At the tail of a quadcopter, one part has to hold the battery plug and the video antenna. Pilots tug at the plug on every flight, and the antenna gets hit in crashes. It should need no screws or ties of its own.

Datum: the floor, midway between two 5 mm posts at x ±14; b is back, h up. A plate closes the bay at h 20 and ends at b 6.2.

The XT60 plug lies level on the centreline, from b -2 to b 20. It is 15.8 x 8.2, with the side at -x, which is minus and on the right seen from behind, bevelled 2.5. Each flat has a recess 9 wide, 5 long and 0.5 deep, centred at b 8. Two 4.4 mm leads, 7.2 apart, leave forward.

The antenna's 3.8 mm stem leans back 15° and enters 12 deep at b 15, h 26.4. Its thin lead also runs forward. We build 1,000 a year.

A part that must grip, snap and bend is best soft, so it is moulded in TPU and made 0.1 a side small on whatever it holds.

Two collars with 4.8 bores stretch over the posts. They stand 20.3 high in the 20 mm bay, so the plate clamps them. Above half height they are open on the outer side.

Between them a sleeve with 1.5 walls takes the plug from behind. Pushing it in for mating loads a 2 mm front wall, pierced for the two leads. Against the tug, two barbs drop into the plug's recesses, steep on the holding side and ramped toward the mouth. Their hold is to be tested.

The antenna's post stands on the sleeve. It is 6.4 across at the mouth, so it bends in a crash, and flares to 9.6 at the root, where bending is greatest. A slot lets the thin lead out forward. The leaning 3.6 bore lies across the mould's pull, so it is drilled afterwards.

The model, in FreeCAD:

```python
"""Antenna holder. The brief's datum lies at x 0, y 88, z 14 here; y runs back and z up."""

import FreeCAD as App
import Part
from FreeCAD import Vector

SKID_H = 6
ARM_T = 6
PLATE_T = 2  # the floor's thickness
BAY_H = 20
ARM_Z = SKID_H
REAR_FLOOR_Z = ARM_Z + ARM_T
BAY_Z = REAR_FLOOR_Z + PLATE_T
STANDOFF_X, STANDOFF_D = 14, 5
REAR_STANDOFF_Y = 88
ANTENNA_SEAT, ANTENNA_LEAN = (103, 40.4), 15  # y, z of the holder's mouth
ANTENNA_STEM_D = 3.8
ANTENNA_IN = 12
ANTENNA_TUBE_D = 6.4
ANTENNA_ROOT_D, ANTENNA_ROOT = 9.6, (7, 18)  # the tube flares between these depths
BATTERY_LEAD_D = 4.4
PLUG_SIZE, PLUG_PITCH, PLUG_BEVEL, PLUG_Y = (15.8, 16, 8.2), 7.2, 2.5, 92  # XT60
PLUG_CAP_L = 6
PLUG_GRIP = (9, 5, 0.5)
HOLDER_WALL, HOLDER_STRETCH, HOLDER_PLAY, LEAD_IN = 1.4, 0.1, 0.2, 0.4  # TPU stretches by so much a side on what it grips
COLLAR_BORE, COLLAR_R, COLLAR_H = STANDOFF_D - 2 * HOLDER_STRETCH, 3.75, BAY_H + 0.3  # the top plate presses them down
ANTENNA_BORE = ANTENNA_STEM_D - 2 * HOLDER_STRETCH
SLEEVE_STOP, SLEEVE_L, SLEEVE_WEB = 2, 20, (6, 8)  # the antenna holder's sleeve round the plug
ANTENNA = App.Placement(Vector(0, *ANTENNA_SEAT), App.Rotation(Vector(1, 0, 0), -ANTENNA_LEAN))
PLUG_Z = BAY_Z + HOLDER_WALL + PLUG_SIZE[2] / 2
PLUG = Vector(0, PLUG_Y, PLUG_Z)
SLEEVE_Y, SLEEVE_TOP_Z = PLUG_Y - PLUG_CAP_L - SLEEVE_STOP, 2 * PLUG_Z - BAY_Z
DOWN = Vector(0, 0, -1)


def holder_collars():
    """Rings on two standoffs; their inner halves rise to the top plate, which clamps them."""
    collars = []
    for side in (1, -1):
        collar = Part.makeCylinder(COLLAR_R, COLLAR_H, Vector(side * STANDOFF_X, 0, 0))
        x = side * (STANDOFF_X + COLLAR_R + 1)
        outer = Part.makeBox(2 * COLLAR_R, 2 * COLLAR_R + 1, BAY_H,
                             Vector(x - COLLAR_R, -COLLAR_R - 0.5, BAY_H / 2))
        collars.append(collar.cut(outer))
    return collars[0].fuse(collars[1])


def collar_bores():
    bores = []
    for x in (STANDOFF_X, -STANDOFF_X):
        base = Vector(x, 0, 0)
        bore = Part.makeCylinder(COLLAR_BORE / 2, COLLAR_H, base)
        lead_in = Part.makeCone(COLLAR_BORE / 2 + LEAD_IN, COLLAR_BORE / 2, LEAD_IN, base)
        bores.append(bore.fuse(lead_in))
    return bores[0].fuse(bores[1])


def plug_section(y, more=0):
    """XT60: the bevelled side, at -x, is minus and the square side plus."""
    x, z = PLUG_SIZE[0] / 2 + more, PLUG_SIZE[2] / 2 + more
    corners = [(x, z), (PLUG_BEVEL - x, z), (-x, z - PLUG_BEVEL), (-x, PLUG_BEVEL - z), (PLUG_BEVEL - x, -z), (x, -z), (x, z)]
    return Part.makePolygon([Vector(cx, y, cz) for cx, cz in corners])


def plug_pocket():
    """The plug is pushed in against the front wall, until two barbs drop into its finger recesses."""
    wide, long, deep = PLUG_GRIP
    mouth, flat, catch = SLEEVE_Y + SLEEVE_L - PLUG_Y, PLUG_SIZE[2] / 2, (PLUG_SIZE[1] / 2 - long) / 2
    pocket = Part.Face(plug_section(-PLUG_CAP_L, -HOLDER_STRETCH)).extrude(Vector(0, mouth + PLUG_CAP_L, 0))
    lead_in = Part.makeLoft([plug_section(mouth - LEAD_IN, -HOLDER_STRETCH),
                             plug_section(mouth, LEAD_IN - HOLDER_STRETCH)], True, True)
    pocket = pocket.fuse(lead_in).removeSplitter()
    half = wide / 2 - HOLDER_PLAY
    corners = [(catch, flat), (catch, flat - deep), (catch + 1.5, flat - deep), (catch + long, flat), (catch, flat)]
    profile = Part.makePolygon([Vector(-half, y, z) for y, z in corners])
    barb = Part.Face(profile).extrude(Vector(2 * half, 0, 0))
    pocket = pocket.cut(barb).cut(barb.mirror(Vector(0, 0, 0), Vector(0, 0, 1)))
    return pocket.translated(PLUG)


def coax_way():
    """Lets the antenna's lead and its plug out forward."""
    end = ANTENNA.multVec(Vector(0, 0, -ANTENNA_IN))
    return Part.makeBox(2.6, ANTENNA_ROOT_D, end.z + 1 - SLEEVE_TOP_Z,
                        Vector(-1.3, end.y + 1 - ANTENNA_ROOT_D, SLEEVE_TOP_Z))


def antenna_holder_blank():
    """A sleeve between the rear standoffs holds the battery plug level; on it stands the video antenna's post."""
    flare, root = ANTENNA_ROOT
    seat = Vector(0, REAR_STANDOFF_Y, BAY_Z)

    # collars, web and sleeve
    collars = holder_collars().translated(seat)
    web = Part.makeBox(2 * STANDOFF_X, *SLEEVE_WEB, Vector(-STANDOFF_X, REAR_STANDOFF_Y - SLEEVE_WEB[0] / 2, BAY_Z))
    width, height = PLUG_SIZE[0] + 2 * HOLDER_WALL, PLUG_SIZE[2] + 2 * HOLDER_WALL
    sleeve = Part.makeBox(width, SLEEVE_L, height, Vector(-width / 2, SLEEVE_Y, PLUG_Z - height / 2))
    sleeve = sleeve.makeFillet(HOLDER_WALL, [e for e in sleeve.Edges if abs(e.Length - SLEEVE_L) < 1e-6])

    tube = Part.makeCylinder(ANTENNA_TUBE_D / 2, flare, Vector(0, 0, -flare))
    cone = Part.makeCone(ANTENNA_ROOT_D / 2, ANTENNA_TUBE_D / 2, root - flare, Vector(0, 0, -root))
    post = tube.fuse(cone).transformed(ANTENNA.toMatrix())

    holder = collars.multiFuse([web, sleeve, post]).removeSplitter()
    holder = holder.cut(collar_bores().translated(seat))
    holder = holder.cut(plug_pocket()).cut(coax_way())
    for x in (PLUG_PITCH / 2, -PLUG_PITCH / 2):
        holder = holder.cut(Part.makeCylinder(BATTERY_LEAD_D / 2 + HOLDER_PLAY, SLEEVE_STOP,
                                              Vector(x, SLEEVE_Y, PLUG_Z), Vector(0, 1, 0)))
    return holder


bore = Part.makeCylinder(ANTENNA_BORE / 2, ANTENNA_IN, Vector(0, 0, 0), DOWN)
countersink = Part.makeCone(ANTENNA_BORE / 2 + LEAD_IN, ANTENNA_BORE / 2, LEAD_IN, Vector(0, 0, 0), DOWN)
hole = bore.fuse(countersink).transformed(ANTENNA.toMatrix())

result = antenna_holder_blank().cut(hole).removeSplitter()
Part.show(result)
```
